On the front of a loader's arm, a welded steel tube that may be 3 mm out of true, lie a guide rail and, just above it, a gear rack. Both need one straight seat, 5 mm above the tube's nominal face. Datum is the rack's back, which faces down, at the rack's middle. The rack is 19 mm square and 1,180 mm long, with ten M6 screws at 125 mm, 8 mm above the datum. The rail is 20 mm wide and 1,420 mm long, its axis 23 mm below and its middle 82 mm further out, with 24 M5 screws at 60 mm. All these screws pass through the seat into threads in the tube's 6 mm wall. Its blocks reach 22 mm either side of the axis and run 4.6 mm above the seat. The pinion pushes 1,050 N along the rack, 400 N down and 370 N towards or away from the arm. 100 a year.

Rail and rack must run parallel, or the gear mesh changes along the arm. So both rest against one rib, milled in the same set-up: the rack stands on its upper side, where the pinion's 400 N presses it home, and the rail is clamped up against its lower side.

Along the rack the rib fills the 13 mm between them; beyond it, 5 mm is left as the rail's shoulder. It is 3 mm high. The blocks pass over it, 4.6 mm up, with 1.6 mm to spare.

The rail's seat is 20 mm wide and 1,460 long, the rack's 20 mm wide and 1,220, each 20 mm longer than its part at both ends. As they are offset by 82 mm, the outline is stepped, and it is laser-cut from 12 mm S235.

The blank is welded on flat and milled after. On a tube 3 mm low, seat and rib need 11 of the 12 mm.

CAD program (OpenSCAD, mm):

```openscad
// Y rack seat. One rib is the shoulder of the rack, whose back lies at y = 0, and of the lower rail.

$fn = 96;
eps = 0.01;

function row(count, pitch, middle = 0) =
    [for (k = [0 : count - 1]) middle + (k - (count - 1) / 2) * pitch];

CLEAR_5 = 5.5;
CLEAR_6 = 6.6;
GUIDE_RAIL_W = 20;  // HGR20 rail
RAIL_PITCH = 60;
GEAR_LENGTH = 1180;  // helical rack, module 1.5, 19 square
GEAR_HOLES = 10;
RACK_PITCH = 125;
RACK_HOLE = 8;
SEAT_T = 5;
SHOULDER_W = 5;
SHOULDER_H = 3;
SEAT_OVER = 20;
Y_RAIL_L = 1420;
Y_RAIL_X = 845;
Y_RAIL_HOLES = row(24, RAIL_PITCH);
Y_RAILS = row(2, 106);
Y_RACK_X = 763;
Y_RACK_BACK = -30;
Y_RACK_SEAT_W = 20;

shift = Y_RAIL_X - Y_RACK_X;
rail_at = Y_RAILS[0] - Y_RACK_BACK;
rail_ends = row(2, Y_RAIL_L + 2 * SEAT_OVER, shift);
rack_ends = row(2, GEAR_LENGTH + 2 * SEAT_OVER);
edge = rail_at + GUIDE_RAIL_W / 2;

module slab(xs, ys, h) {
    translate([xs[0], ys[0], 0])
        cube([xs[1] - xs[0], ys[1] - ys[0], h]);
}

module drilled(xs, y, d) {
    for (x = xs)
        translate([x, y, -eps])
            cylinder(d = d, h = SEAT_T + 2 * eps);
}

difference() {
    union() {
        // seats of the rail and the rack, running on under the shoulder
        slab(rail_ends, [rail_at - GUIDE_RAIL_W / 2, edge + SHOULDER_W], SEAT_T);
        slab(rack_ends, [edge, Y_RACK_SEAT_W], SEAT_T);
        // shoulder
        slab(rail_ends, [edge, edge + SHOULDER_W], SEAT_T + SHOULDER_H);
        slab(rack_ends, [edge, 0], SEAT_T + SHOULDER_H);
    }
    drilled([for (s = Y_RAIL_HOLES) shift + s], rail_at, CLEAR_5);
    drilled(row(GEAR_HOLES, RACK_PITCH), RACK_HOLE, CLEAR_6);
}
```
